In a planetary gearbox, a carrier plate drives the sun gear of the next stage. This is that sun. The plate has no bearing, and plate and sun float together. Measure from the plate's far face.

- Plate: 4 mm thick, with a toothed hole of 18 teeth, module 0.7, 20°, between 11.9 and 12.95 mm in diameter.
- Planets: three with 27 teeth, centres at radius 15.75 mm, from 4.6 to 14.6 mm.
- The next carrier starts at 14.76 mm and turns at a fifth of the speed; keep at least 0.5 mm away.
- Torque 2.2 Nm rated and 4.4 Nm peak, in both directions, at 975 rpm. Greased for life.
- It must stay square and central in the plate, and not creep along.
- Tooth flanks can't be ground after hardening.
- 3,000 needed each year.

The planets ask for 2 x 15.75 / 0.7 - 27 = 18 teeth, the same number as the plate's hole. So one hobbed gear, cut along the whole length, serves as both sun and spline.

Over the first 4 mm the tips are ground down to 12.99 mm. They press 0.04 into the hole and centre the sun, while the flanks carry the torque. Beyond that the tips stand at 14.0 mm, and their step stops against the plate.

The length of 14.16 leaves 0.6 to the next carrier and 9.5 mm of engaged face. At peak a tooth carries 4.4 / (3 x 0.0063) = 233 N, which by Lewis is 233 / (9.5 x 0.7 x 0.308) = 114 MPa. That is light for case-hardened 16MnCr5, chosen here for wear. The sun is solid, as nothing passes through it.

The part in CadQuery (millimetres):

```python
"""Second sun."""

from math import acos, cos, degrees, pi, radians, sin, tan
import cadquery as cq

PRESS = 0.04
EDGE = 0.2
MODULE = 0.7  # a stock hob
PRESSURE_ANGLE = 20
BACKLASH = 0.05
PLANET_W, CARRIER_T = 10, 4
SPLINE_DEPTH = 0.25
WASHER_T = 0.46
END_PLAY = 0.15
SUN_GAP = 0.6  # between a sun's end and the next carrier
STAGE_L = WASHER_T + PLANET_W + CARRIER_T + 2 * END_PLAY


def polar(r, angle):
    return r * cos(radians(angle)), r * sin(radians(angle))


def gear(teeth, addendum=1.0, dedendum=1.25, backlash=BACKLASH):
    """An involute spur gear with a tooth on +X."""
    pitch = MODULE * teeth / 2
    base, root, tip = pitch * cos(radians(PRESSURE_ANGLE)), pitch - dedendum * MODULE, pitch + addendum * MODULE

    def involute(r):
        angle = acos(min(1, base / r))
        return tan(angle) - angle

    def flank(r, middle, side):
        return polar(r, middle + side * degrees((pi * MODULE / 2 - backlash) / (2 * pitch) + involute(pitch) - involute(r)))

    step = 360 / teeth
    half_way = (base + tip) / 2
    sketch = cq.Workplane("XY").moveTo(*flank(root, 0, -1))
    for k in range(teeth):
        middle = k * step
        sketch = (
            sketch.lineTo(*flank(base, middle, -1))
            .threePointArc(flank(half_way, middle, -1), flank(tip, middle, -1))
            .threePointArc(polar(tip, middle), flank(tip, middle, 1))
            .threePointArc(flank(half_way, middle, 1), flank(base, middle, 1))
            .lineTo(*flank(root, middle, 1))
            .threePointArc(polar(root, middle + step / 2), flank(root, (k + 1) % teeth * step, -1))
        )
    return sketch.close()


teeth = 18
length = STAGE_L - SUN_GAP
tip_r = MODULE * (teeth + 2) / 2
# Teeth that serve as a spline are ground down, and centre the carrier by their tips.
spline_r = (MODULE * (teeth + 2 * SPLINE_DEPTH) + PRESS) / 2

outside = [
    (spline_r - EDGE, 0),
    (spline_r, EDGE),
    (spline_r, CARRIER_T),
    (tip_r - EDGE, CARRIER_T),
    (tip_r, CARRIER_T + EDGE),
    (tip_r, length - EDGE),
    (tip_r - EDGE, length),
]

wheel = (
    cq.Workplane("XZ")
    .polyline([(0, 0)] + outside + [(0, length)])
    .close()
    .revolve(360, (0, 0, 0), (0, 1, 0))
    .intersect(gear(teeth, addendum=1.1).extrude(length))
)

result = wheel
```
